This piece closes the foot of a car damper's outer tube and carries the valve that stands inside. Heights are from the tube's lower end.

- It is fixed, oil-tight, in a raw welded steel tube of 46 mm bore.
- A flat 6 mm steel plate lies against the tube's end and backs the piece from below.
- Four valve feet stand on its floor, on a ring from 28 to 34 mm diameter. They press down with 10 kN when the damper is closed.
- From 8 mm above the floor the valve is 38 mm across. Oil must pass round it freely, through at least 150 mm².
- Inside pressure reaches 1.4 MPa, with oil from -30 to 80 °C.
- 20,000 a year.

A plain drawn cup does all of this. I take DC01 sheet, 2 mm thick: it draws well and welds to the tube. The 10 kN passes straight through the floor into the backing plate, so the floor needn't be stiff by itself.

The outside is 45.65 mm, which leaves 0.35 mm of play in the raw bore. Inside, 41.65 mm remain, so the ring round the 38 mm valve is π/4 × (41.65² − 38²) = 228 mm².

The inside bend is 4 mm. It leaves a floor that is flat to 33.65 mm diameter. The feet overlap the start of the bend by less than 0.2 mm, where it has risen less than 0.01 mm, so they stand level. A 5 mm bend would lift their edges by 0.14 mm.

The cup is 16 mm tall. The blank is roughly 1.5 times the cup's diameter, so one draw is enough.

The model, in FreeCAD:

```python
"""Base cup."""

import FreeCAD as App
import Part
from FreeCAD import Vector

tube_play = 0.35
tube_d = 50
tube_wall = 2
base_t, base_h, base_bend = 2, 16, 4
tube_bore = tube_d - 2 * tube_wall
base_r = (tube_bore - base_t - tube_play) / 2

cavity = Part.makeCylinder(base_r - base_t / 2, base_h - base_t, Vector(0, 0, base_t))
bottom_edge = min(cavity.Edges, key=lambda e: e.CenterOfMass.z)
cavity = cavity.makeFillet(base_bend, [bottom_edge])

cup = Part.makeCylinder(base_r + base_t / 2, base_h)
bottom_edge = min(cup.Edges, key=lambda e: e.CenterOfMass.z)
cup = cup.makeFillet(base_bend + base_t, [bottom_edge])

result = cup.cut(cavity)
Part.show(result)
```
